A small motor spins the laser scanner of a robot vacuum through a flat belt. Design the pulley on the motor. Heights count from the motor's front face.
- Shaft: 2 mm, knurled, ending at 8.2 mm.
- Belt: rubber, 2 mm wide and 0.8 mm thick, its middle at 6 mm.
- The belt drives a crowned rim, 58 mm across, on an axis 50 mm away.
- Screw heads stand up to 3.4 mm high, from 6.5 mm off the shaft's axis outward.
- The scanner needs 0.004 N m at 300 rpm. The motor gives 0.3 W at 2,400 rpm.
- It is pressed on, with no screw or glue.
- 60,000 a year.

The motor's torque is 0.3 / 251 = 1.2 mN m, so the belt must gear down by at least 3.4 to 1. An 11 mm groove gives 58.8 / 11.8 = 5 to 1, counted at the belt's middle. The motor then needs 0.8 mN m at 1,500 rpm, well inside its range, and the belt still bends round a fair radius.

The groove is 2.4 mm wide for the 2 mm belt. The large rim's crown centres the belt there; here two flanges, 1 mm thick and 12.6 mm across, keep it from climbing off. The whole pulley is 4.4 mm high, so it spans 3.8 to 8.2 mm, above the screw heads and flush with the shaft's end.

A moulded groove would need slides and leave a parting line under the belt. I turn it from free-cutting brass in one chucking, so groove and bore run true. The 1.95 mm bore grips the knurl, and a 0.3 mm chamfer leads the shaft in.

The model, in build123d:

```python
"""Lidar pulley, drawn upside down: z = 0 is the face flush with the shaft's end, 8.2 mm from the motor's front face, and +z points to the motor."""

from build123d import *

LIDAR_PULLEY_D = 11


def poly(*corners, corner=0):
    turn = sum(a[0] * b[1] - b[0] * a[1] for a, b in zip(corners, corners[1:] + corners[:1]))
    with BuildSketch() as outline:
        Polygon(*(corners if turn > 0 else corners[::-1]), align=None)
        if corner:
            fillet(outline.vertices(), corner)
    return outline.sketch


def spun(section, *spots, on=Plane.XY, arc=360):
    """A section of (radius, height) corners, or its sketch, revolved about each spot."""
    with BuildPart() as body:
        revolve(Plane.XZ * (poly(*section) if isinstance(section, list) else section), Axis.Z, arc)
    return Part([on * Pos(*spot) * solid for spot in spots or [(0, 0)] for solid in body.solids()])


PULLEY_H, PULLEY_GROOVE, PULLEY_FLANGE_D, PULLEY_BORE = 4.4, 2.4, 12.6, 1.95

r, flange, side = LIDAR_PULLEY_D / 2, PULLEY_FLANGE_D / 2, (PULLEY_H - PULLEY_GROOVE) / 2
with BuildPart() as pulley:
    add(spun([(PULLEY_BORE / 2, 0), (flange, 0), (flange, side), (r, side), (r, PULLEY_H - side), (flange, PULLEY_H - side), (flange, PULLEY_H), (PULLEY_BORE / 2 + 0.3, PULLEY_H), (PULLEY_BORE / 2, PULLEY_H - 0.3)]))

result = pulley.part
```
